In a robot's parallelogram linkage, one short link joins the front arm's foot to the rear arm.

- Two parallel 40 mm pins, 260 mm apart.
- At one pin the link works between fork plates 64 mm apart, at the other between plates 110 mm apart, where spacers fill the rest.
- On each pin it runs on two taper roller bearings, 40 x 68 x 19 mm, set back to back. Each has a 50 x 68 x 7 mm lip seal outside it.
- It pulls and pushes with up to 20 kN in work, and 60 kN in a rare emergency stop.
- Pins must stay parallel, or the bearings wear.
- Dusty hall; 50 a year.

The tighter fork sets the thickness: 60 mm leaves 2 mm on each side. Into each face I sink a 68 mm seat, 26 mm deep, for a bearing and its seal. Between the seats a 60 mm hole leaves an 8 mm shoulder, against which both outer rings press.

The ends are rounded to 44 mm radius, which leaves 10 mm of wall round a seat. Across an eye that makes 1,264 mm², so 60 kN gives 47 MPa.

At that stress a welded link with two hubs would also hold, but its seats would have to be bored after welding anyway. I mill the link whole from S355 flat bar, with straight flanks between the eyes. There are no welds to pull the bores out of parallel.

The part in build123d (millimetres):

```python
"""Short link."""

from functools import cache
from math import acos, atan2, cos, degrees, dist, radians, sin
from build123d import *

UP = (0, 0, 1)
DOWN = (0, 0, -1)
HANGS = (Align.CENTER, Align.CENTER, Align.MAX)
LEAD_IN = 0.5
TIGHT = 0.02


def polar(r, angle, origin=(0, 0)):
    return origin[0] + r * cos(radians(angle)), origin[1] + r * sin(radians(angle))


CE = 260
PIVOT_BEARING = (40, 68, 19)
PIVOT_SEAL = (50, 68, 7)
SEAT_SHOULDER = 60
PIVOT_SEAT, SEAT_DEPTH = PIVOT_BEARING[1] - TIGHT, PIVOT_BEARING[2] + PIVOT_SEAL[2]
NOSE_R = 44
NARROW = 60


def facing(way, points):
    return [Plane(p, z_dir=way).location for p in points]


def drilled(way, points, d, depth):
    with Locations(*facing(way, points)):
        Cylinder(d / 2, depth, align=HANGS, mode=Mode.SUBTRACT)


def bored(way, points, d, depth):
    """A fitting bore with its lead-in."""
    drilled(way, points, d, depth)
    with Locations(*facing(way, points)):
        Cone(d / 2, d / 2 + LEAD_IN, LEAD_IN, align=HANGS, mode=Mode.SUBTRACT)


def tangent(a, b):
    """The outer tangent from circle a to circle b, each (x, y, r), going anticlockwise: its two ends and its outward angle."""
    out = degrees(atan2(b[1] - a[1], b[0] - a[0]) - acos((a[2] - b[2]) / dist(a[:2], b[:2])))
    return polar(a[2], out, a), polar(b[2], out, b), out


def wrapped(*circles):
    """The outline that runs anticlockwise round circles (x, y, r); r is 0 at a sharp corner and negative in a hollow."""
    sides = [tangent(a, b) for a, b in zip(circles, circles[1:] + circles[:1])]
    with BuildSketch() as outline:
        with BuildLine():
            for (start, end, out), (following, _, _) in zip(sides, sides[1:] + sides[:1]):
                Line(start, end)
                if dist(end, following) > 1e-6:
                    TangentArc(end, following, tangent=polar(1, out + 90))
        make_face()
    return outline.sketch


def raised(sketch, height, z=0, mode=Mode.ADD):
    extrude(Pos(0, 0, z) * sketch, amount=height, dir=UP, mode=mode)


def bearing_seats(centre, width):
    drilled(UP, [(*centre, width / 2)], SEAT_SHOULDER, width)
    bored(UP, [(*centre, width / 2)], PIVOT_SEAT, SEAT_DEPTH)
    bored(DOWN, [(*centre, -width / 2)], PIVOT_SEAT, SEAT_DEPTH)


@cache
def make_short_link():
    with BuildPart() as link:
        raised(wrapped((0, 0, NOSE_R), (CE, 0, NOSE_R)), NARROW, -NARROW / 2)
        for x in (0, CE):
            bearing_seats((x, 0), NARROW)
    return link.part


result = make_short_link()
```
